- Links a welding robot's upper arm to its forearm, and holds the drives of elbow axis J3 and roll axis J4. 300 a year.
- Datum: J3 axis; x forward, y away from the upper arm, z up. J4 runs along x at y 0, z 135.
- J3 reducer: face y −46, pilot 160, 16 M8 on 175. Motor: face y 25, pilot 70, four M6 on 90, in line within 0.03; seal 55 × 8.
- J4 reducer: face x −64, bore 70, 12 M3 on 82. Motor, 60 square, 125 long: plate 62 × 86 at y 79, z 113.
- J4 bearing 80 × 100 × 10 from x 166; seal 110 × 8 ahead.
- Rear cover: x −92.
- Feeder, 5 kg: M8 at x 42/104, y ±36, z 213.
- Conduit fitting: x 66, y −69, z 158; flange 60 × 38, turned 10°, two M4 on 48. Connector plate: y 76, z 170.
- Arm's stop rib: radius 99–115, 70° long, travel −157° to 83°; at J3 zero it lies at 250° to 320° from x toward z. It stands from the arm's back, y −72, to y −53.
- Peaks: J3 925 N m, J4 56 N m. IP54.

Two axes cross here at a fixed distance, so one rigid piece should carry all their seats. Sand-cast A356 suits a hollow box like this at 300 a year without dies, and its mass hangs on the shoulder, which speaks against iron.

A barrel of 116 mm radius surrounds the J3 reducer. Where the drive room cuts into it, about 6 mm of metal is left outside the M8 threads, which are 18 mm deep because aluminium is soft. A small datum bore is cut with the reducer's seat, and the motor's seat on the other side is centred on it.

The box above has 8 mm walls and bulges on the far side for the J4 motor. A 12 mm bulkhead at the rear carries J4's reducer, motor plate and connector plate on one milled level. In front a thick collar holds bearing and seal.

The arm's rib runs in a track round the barrel. A solid block interrupts the track and backs a stop pad at each end. Two cast ribs lift the feeder's seat 14 mm above the roof.

The conduit fitting's pad reaches back to x 33, because the fitting's rear screw stands at x 42.4 and its flange reaches back to x 36. On a pad that started at x 44, the screw would pull the flange down over a 3 mm step and the joint couldn't be relied on for IP54. The pad passes 3 mm from the arm's back.

CAD program (CadQuery, mm):

```python
"""Elbow housing."""

import math
import cadquery as cq

X, Y, Z = cq.Vector(1, 0, 0), cq.Vector(0, 1, 0), cq.Vector(0, 0, 1)
J4_Z = 135
PITCH = {3: 0.5, 4: 0.7, 5: 0.8, 6: 1, 8: 1.25, 10: 1.5, 12: 1.75, 16: 2, 20: 1.5, 32: 1.5}  # M20 and M32 are gland threads, EN 60423
TAP_DRILL = {3: 2.5, 4: 3.3, 5: 4.2, 6: 5, 8: 6.8, 10: 8.5, 12: 10.2, 16: 14, 20: 18.5, 32: 30.5}
POINT = 0.3  # height of a 118 degree drill point, in diameters
LEAD_IN = 0.5
RAMP, RAMP_ANGLE = 2.5, 30  # the mouth of a bore that an O-ring is pushed into


class Holes:
    """Like holes in one face, whose z points out of the metal. sink: diameter and depth of a counterbore."""

    def __init__(self, face, spots, d, depth, kind, sink=(0, 0)):
        self.face, self.spots, self.d, self.depth = face, spots, d, depth
        self.kind = kind  # tapped, tapped through, reamed
        self.sink = sink

    @property
    def drilled(self):
        """Depth of the drill's full diameter."""
        return self.depth + (3 * PITCH[self.d] if self.kind == "tapped" else 0.6 if self.kind == "reamed" else 0)

    @property
    def drill(self):
        return TAP_DRILL[self.d] if "tapped" in self.kind else self.d - 0.15


class Seat:
    """A stepped bore below a face: (diameter, depth) from the mouth down. cored: the diameter that the casting brings. The first two steps have a lead-in."""

    def __init__(self, face, steps, cored=0, o_ring=False):
        self.face, self.steps, self.cored, self.o_ring = face, steps, cored, o_ring

    @property
    def mouth(self):
        """Width and depth of the first lead-in."""
        return (RAMP * math.tan(math.radians(RAMP_ANGLE)), RAMP) if self.o_ring else (LEAD_IN, LEAD_IN)


def facing(out, x=0, y=0, z=0):
    return cq.Plane(origin=(x, y, z), xDir=Y if abs(out.x) > 0.9 else X, normal=out)


def polar(r, angle):
    return r * math.cos(math.radians(angle)), r * math.sin(math.radians(angle))


def ring(pcd, count, start=0):
    return [polar(pcd / 2, start + k * 360 / count) for k in range(count)]


def corners(w, h):
    return [(w / 2, h / 2), (-w / 2, h / 2), (-w / 2, -h / 2), (w / 2, -h / 2)]


def tapped(face, spots, m, depth, through=False):
    return Holes(face, spots, m, depth, "tapped through" if through else "tapped")


def reamed(face, spots, d, depth):
    return Holes(face, spots, d, depth, "reamed")


CENTRE = [(0, 0)]


class Servo:
    def __init__(self, pilot, spots):
        self.pilot, self.spots = pilot, spots


SERVO_80 = Servo((70, 3), ring(90, 4, 45))


class Reducer:
    """z = 0 is the output face; the unit lies below it."""

    def __init__(self, flange, pilot, nose, case_spots):
        self.flange = flange  # diameter, from, to
        self.pilot = pilot  # diameter, depth of its end
        self.nose = nose  # diameter, set back from the output face
        self.case_spots = case_spots


RV_40E = Reducer((190, 24, 38), (160, 60), (150, 5), ring(175, 16, 11.25))
WAVE_20 = Reducer((90, 22, 38), (32, 38), (70, 8), ring(82, 12, 15))
SEAT_PRESS = 0.02
BEARING_6816 = (80, 100, 10)
INPUT_SEAL = (35, 55, 8)
J4_SEAL = (90, 110, 8)
J3_PAD = (16, 14, 17)  # stop pad: across, along the blow, high
J3_RANGE = (-155, 81)
OVERRUN = 2
GLAND_M = 20
GLAND_SEAT = (28, 1.5)
ZERO_PIN_D, GAUGE_PIN_D, GAUGE_DEPTH = 6, 4, 4
J3_OUTPUT_Y = -84
J3_LUG_ANGLES = (250, 320)
J3_ZERO_SPOT = [polar(105, 300)]
BARREL_R, BARREL_BACK, ELBOW_WALL = 116, 22, 8
J3_FACE_Y = J3_OUTPUT_Y + RV_40E.flange[2]
J3_FACE = facing(-Y, y=J3_FACE_Y)
J3_MOTOR = facing(Y, y=25)
ELBOW_REAR, ELBOW_FRONT, ELBOW_SIDE, ELBOW_TOP = -92, 145, 66, 199
BULGE_Y, BULGE_X, BULGE_Z = 131, 84, 190  # room for the J4 motor and the wrist's plugs
ELBOW_SECTION = [(0, ELBOW_TOP), (-ELBOW_SIDE, ELBOW_TOP - 2), (-ELBOW_SIDE, 112), (-46, 58), (0, 57), (BULGE_Y, 60), (BULGE_Y, BULGE_Z), (ELBOW_SIDE, ELBOW_TOP - 2)]
PAD_X, PAD_Z, PAD_Y = (33, 143), (68, 192), -69  # the conduit fitting's whole flange lies on it
COLLAR_R, COLLAR_X = 77, 192
FEEDER_RIBS, FEEDER_RIB_W, FEEDER_Z = (42, 104), 18, 213
RECESS_X, BULKHEAD_T = -64, 12
J4_MOTOR_AT = (79, 113)
J4_FACE, J4_MOTOR = facing(-X, RECESS_X, 0, J4_Z), facing(-X, RECESS_X, *J4_MOTOR_AT)
J4_PLATE_SIZE = (62, 86)
J4_PLATE_SPOTS = corners(36, 73)
J4_WINDOW = (66, 63)
J4_PLATE_SEAT = (J4_PLATE_SIZE[0] + 8, J4_PLATE_SIZE[1] + 2)
HARNESS_AT, HARNESS_SEAT, HARNESS_WINDOW = (76, 170), (75, 23), (56, 18)  # the wrist cables unplug here, so that the J4 belt comes off
HARNESS_FACE = facing(-X, RECESS_X, *HARNESS_AT)
ELBOW_COVER, ELBOW_SILL = facing(-X, ELBOW_REAR), 55
ELBOW_COVER_SPOTS = [(-61, -150), (-30, -62), (60, -63.5), (126, -115), (60, -192.5), (-30, -192.5)]
FITTING_AT = facing(-Y, 66, PAD_Y, 158)
J3_PORT = facing(Y, 112, ELBOW_SIDE, 110)
J3_CASE_SEAT = Seat(J3_FACE, [(RV_40E.pilot[0], 24)], 154, True)
J3_MOTOR_SEAT = Seat(J3_MOTOR, [(SERVO_80.pilot[0], 4), (INPUT_SEAL[1], 14)], 38)
J3_DATUM_BORE = Seat(facing(-Y, y=J3_FACE_Y + 49), [(46, 9)], 38)  # bored with the reducer's seat; the motor's seat is centred on it
J4_CASE_SEAT = Seat(J4_FACE, [(WAVE_20.nose[0], BULKHEAD_T)], 64)
COLLAR_SEAT = Seat(facing(X, COLLAR_X, 0, J4_Z), [(J4_SEAL[1], 10), (BEARING_6816[1] - SEAT_PRESS, 26), (94, 36)], 88)
FITTING_SEAT = Seat(FITTING_AT, [(30, 12)], 0)
J3_CASE_HOLES, J3_MOTOR_HOLES = tapped(J3_FACE, RV_40E.case_spots, 8, 18), tapped(J3_MOTOR, SERVO_80.spots, 6, 14)
TRACK_Y = -51
TRACK, TRACK_R, TRACK_WALL = facing(-Y, y=TRACK_Y), 118, 7  # the arm's rib runs in this track, on either side of the stop block
J3_STOP_ANGLES = (J3_LUG_ANGLES[1] + J3_RANGE[1] + OVERRUN - 360, J3_LUG_ANGLES[0] + J3_RANGE[0] - OVERRUN)
J3_PAD_AT = (TRACK_R - 2 - J3_PAD[0] / 2, J3_PAD[1] / 2)
J3_PAD_SPOTS = [polar(math.hypot(*J3_PAD_AT), angle + side * math.degrees(math.atan2(J3_PAD_AT[1], J3_PAD_AT[0]))) for angle, side in zip(J3_STOP_ANGLES, (1, -1))]
J3_PAD_HOLES = tapped(TRACK, J3_PAD_SPOTS, 4, 9.5)
BARREL_ZERO_HOLE = reamed(J3_FACE, J3_ZERO_SPOT, ZERO_PIN_D, 10)
COLLAR_GAUGE_HOLE = reamed(facing(Y, COLLAR_X - 12, COLLAR_R, J4_Z), CENTRE, GAUGE_PIN_D, GAUGE_DEPTH)
J3_GLAND_HOLE = Holes(J3_PORT, CENTRE, GLAND_M, ELBOW_WALL, "tapped through", GLAND_SEAT)
J3_GREASE_HOLE = tapped(facing(Y, y=BARREL_BACK), [(0, 62)], 8, 20, True)
J4_CASE_HOLES = tapped(J4_FACE, WAVE_20.case_spots, 3, BULKHEAD_T, True)
J4_PLATE_HOLES = tapped(J4_MOTOR, J4_PLATE_SPOTS, 5, BULKHEAD_T, True)
HARNESS_HOLES = tapped(HARNESS_FACE, [(-32.5, 0), (32.5, 0)], 3, 7.5)
ELBOW_COVER_HOLES = tapped(ELBOW_COVER, ELBOW_COVER_SPOTS, 4, 12)
FEEDER_SPOTS = [(x, y) for x in FEEDER_RIBS for y in (-36, 36)]
FEEDER_HOLES = tapped(facing(Z, z=FEEDER_Z), FEEDER_SPOTS, 8, 23, True)
FITTING_HOLES = tapped(FITTING_AT, ring(48, 2, 10), 4, 12, True)
ELBOW_TIE_HOLE = Holes(facing(-Y, -15, -ELBOW_SIDE, 160), CENTRE, 4, 12, "tapped through", (22, 3))  # sunk, so that the arm passes over the mount


def spin(points, plane):
    """Revolves an outline of (radius, z) about the plane's z."""
    side = cq.Plane(origin=plane.origin, xDir=plane.xDir, normal=-plane.yDir)
    return cq.Workplane(side).polyline(points).close().revolve(360, (0, 0, 0), (0, 1, 0))


def rod(d, z0, z1, plane):
    return cq.Workplane(plane).workplane(offset=z0).circle(d / 2).extrude(z1 - z0)


def block(size, z0, z1, plane, radius, taper=0):
    panel = cq.Sketch().rect(*size).vertices().fillet(radius)
    return cq.Workplane(plane).workplane(offset=z0).placeSketch(panel).extrude(z1 - z0, taper=taper)


def drill(body, *patterns):
    for holes in patterns:
        r, core, (sink_d, sink_depth) = holes.d / 2, holes.drill / 2, holes.sink
        mouth = [(0, 1), (sink_d / 2, 1), (sink_d / 2, -sink_depth), (r, -sink_depth)] if sink_d else [(0, 0.5), (r, 0.5)]
        point = [(core, -holes.drilled), (0, -holes.drilled - POINT * holes.drill)]
        floor = {"tapped": [(r, -holes.depth), (core, -holes.depth), *point], "reamed": [(r, -holes.drilled), *point]}.get(holes.kind, [(r, -holes.depth - 1), (0, -holes.depth - 1)])
        tool = spin(mouth + floor, facing(Z)).val()
        body = body.cut(cq.Workplane(holes.face).pushPoints(holes.spots).eachpoint(lambda spot: tool.moved(spot), True))
    return body


def bore(body, *seats):
    for seat in seats:
        wall, top = [(0, 0.5), (seat.steps[0][0] / 2 + seat.mouth[0], 0.5)], 0
        for (d, depth), (wide, deep) in zip(seat.steps, (seat.mouth, (LEAD_IN, LEAD_IN), (0, 0))):
            wall += [(d / 2 + wide, top)] * bool(wide) + [(d / 2, top - deep), (d / 2, -depth)]
            top = -depth
        body = body.cut(spin(wall + [(0, top)], seat.face))
    return body


def sector(plane, radii, angles, back, height):
    """Part of a ring, anticlockwise between two angles; back: how far each end lies inside its radius."""
    middle = sum(angles) / 2
    inner, outer = [[polar(r, angle + side * math.degrees(math.asin(back / r))) for angle, side in zip(angles, (1, -1))] for r in radii]
    return (
        cq.Workplane(plane)
        .moveTo(*inner[0])
        .threePointArc(polar(radii[0], middle), inner[1])
        .lineTo(*outer[1])
        .threePointArc(polar(radii[1], middle), outer[0])
        .close()
        .extrude(height)
    )


def nearest(body, *points):
    edges = body.edges().vals()
    return body.newObject([min(edges, key=lambda e: e.distance(cq.Vertex.makeVertex(*p))) for p in points])


def elbow_prism(x, length, inset=0, radius=12):
    section = cq.Workplane("YZ", origin=(x, 0, 0)).polyline(ELBOW_SECTION).close()
    if inset:
        section = section.offset2D(-inset, "intersection")
    return section.extrude(length).edges("|X").filter(lambda e: abs(e.Center().y) > 10).fillet(radius)


def elbow_box(rear, inset=0):
    front, bulge = ELBOW_FRONT - inset, BULGE_X - inset
    plan = [(rear, -90), (front - 3, -90), (front, 0), (front - 2, ELBOW_SIDE - inset), (bulge + 4, ELBOW_SIDE - inset), (bulge, BULGE_Y + 9), (rear, BULGE_Y + 9)]
    return elbow_prism(rear, ELBOW_FRONT - rear, inset, 12 - inset / 2).intersect(cq.Workplane("XY").polyline(plan).close().extrude(ELBOW_TOP + 5))


def elbow_skin():
    near, face = facing(-Y), J3_FACE_Y
    body = elbow_box(ELBOW_REAR).union(spin([(0, -face), (BARREL_R - 2, -face), (BARREL_R, 0), (BARREL_R - 1, -BARREL_BACK), (0, -BARREL_BACK)], near))
    body = nearest(body, (0, face, -BARREL_R), (0, BARREL_BACK, -BARREL_R)).fillet(6)
    web = [(70, -40), (138, 62), (70, 62)]
    body = body.union(cq.Workplane(near).polyline(web).close().extrude(-face - 6, taper=2))
    body = body.union(cq.Workplane(near).polyline(web).close().extrude(-BARREL_BACK + 4, taper=2))
    pad = facing(-Y, sum(PAD_X) / 2, -30, sum(PAD_Z) / 2)
    body = body.union(block((PAD_X[1] - PAD_X[0] + 2, PAD_Z[1] - PAD_Z[0] + 2), 0, -30 - PAD_Y, pad, 6, taper=2))
    body = body.union(spin([(0, ELBOW_FRONT - 16), (COLLAR_R - 16, ELBOW_FRONT - 16), (COLLAR_R, ELBOW_FRONT + 2), (COLLAR_R, COLLAR_X - 4), (COLLAR_R - 4, COLLAR_X), (0, COLLAR_X)], facing(X, z=J4_Z)))
    for x in FEEDER_RIBS:
        rib = [(x - FEEDER_RIB_W / 2 - 1, 0), (x - FEEDER_RIB_W / 2 + 0.5, -52), (x + FEEDER_RIB_W / 2 - 0.5, -52), (x + FEEDER_RIB_W / 2 + 1, 0), (x + FEEDER_RIB_W / 2 - 0.5, 52), (x - FEEDER_RIB_W / 2 + 0.5, 52)]
        body = body.union(cq.Workplane("XY", origin=(0, 0, ELBOW_TOP - 5)).polyline(rib).close().extrude(FEEDER_Z - ELBOW_TOP + 5))
    body = body.union(block((84, 84), -5, 0, J3_MOTOR, 8))
    body = body.cut(spin([(0, 0), (100, 0), (101, 30), (0, 30)], J3_FACE))
    body = nearest(body, *[(sum(PAD_X) / 2, PAD_Y, z) for z in PAD_Z], *[(x, PAD_Y, J4_Z) for x in PAD_X]).fillet(2.5)
    body = nearest(body, (ELBOW_FRONT + 2, 0, J4_Z + COLLAR_R), (0, BARREL_BACK, ELBOW_SECTION[4][1])).fillet(4)
    body = body.cut(rod(2 * TRACK_R, 0, 30, TRACK))
    return body.union(sector(facing(-Y, y=TRACK_Y + 1), (101, TRACK_R + 3), J3_STOP_ANGLES, J3_PAD[1], TRACK_Y - PAD_Y + 1))


def elbow_room():
    """Drive room, belt recess and grease room as they are cored."""
    r, hole = J3_CASE_SEAT.cored / 2, J3_MOTOR_SEAT.cored / 2
    return (
        elbow_box(RECESS_X + BULKHEAD_T, ELBOW_WALL)
        .union(elbow_prism(RECESS_X - 2, -40, 9, 7))
        .cut(rod(196, -BARREL_BACK - 4, 70, facing(-Y)))
        .cut(spin([(0, -16), (TRACK_R - 4, -16), (TRACK_R + TRACK_WALL, -TRACK_WALL), (TRACK_R + TRACK_WALL, 30), (0, 30)], TRACK))
        .cut(rod(32, -ELBOW_TIE_HOLE.depth, 0, ELBOW_TIE_HOLE.face))
        .union(rod(J4_CASE_SEAT.cored, -BULKHEAD_T - 2, 4, J4_FACE))
        .union(block(J4_WINDOW, -BULKHEAD_T - 2, 4, J4_MOTOR, 5))
        .union(rod(COLLAR_SEAT.cored, -66, 8, COLLAR_SEAT.face))
        .union(spin([(0, 8), (r, 8), (r, -43), (r - 6, -49), (hole, -49), (hole, -80), (0, -80)], J3_FACE))
    )


def elbow_floor():
    """What is milled of the belt recess: the seats of reducer, motor plate and connector."""
    return (
        rod(WAVE_20.flange[0] + 4, 0, 3, J4_FACE)
        .union(block(J4_PLATE_SEAT, 0, 3, J4_MOTOR, 6))
        .union(block(HARNESS_SEAT, 0, 3, HARNESS_FACE, 5.5))
    )


part = elbow_skin().cut(elbow_room()).cut(elbow_floor())
part = part.cut(cq.Workplane(ELBOW_COVER).center(0, -ELBOW_SILL - 30).rect(200, 60).extrude(30))
part = part.cut(block(HARNESS_WINDOW, -BULKHEAD_T - 1, 0, HARNESS_FACE, 5.5))
part = bore(part, J3_CASE_SEAT, J3_DATUM_BORE, J3_MOTOR_SEAT, J4_CASE_SEAT, COLLAR_SEAT, FITTING_SEAT)
part = drill(part, J3_CASE_HOLES, J3_MOTOR_HOLES, J3_PAD_HOLES, J3_GREASE_HOLE, J4_CASE_HOLES, J4_PLATE_HOLES, HARNESS_HOLES, ELBOW_COVER_HOLES, FEEDER_HOLES, FITTING_HOLES, ELBOW_TIE_HOLE)
part = drill(part, BARREL_ZERO_HOLE, COLLAR_GAUGE_HOLE, J3_GLAND_HOLE)

result = part
```
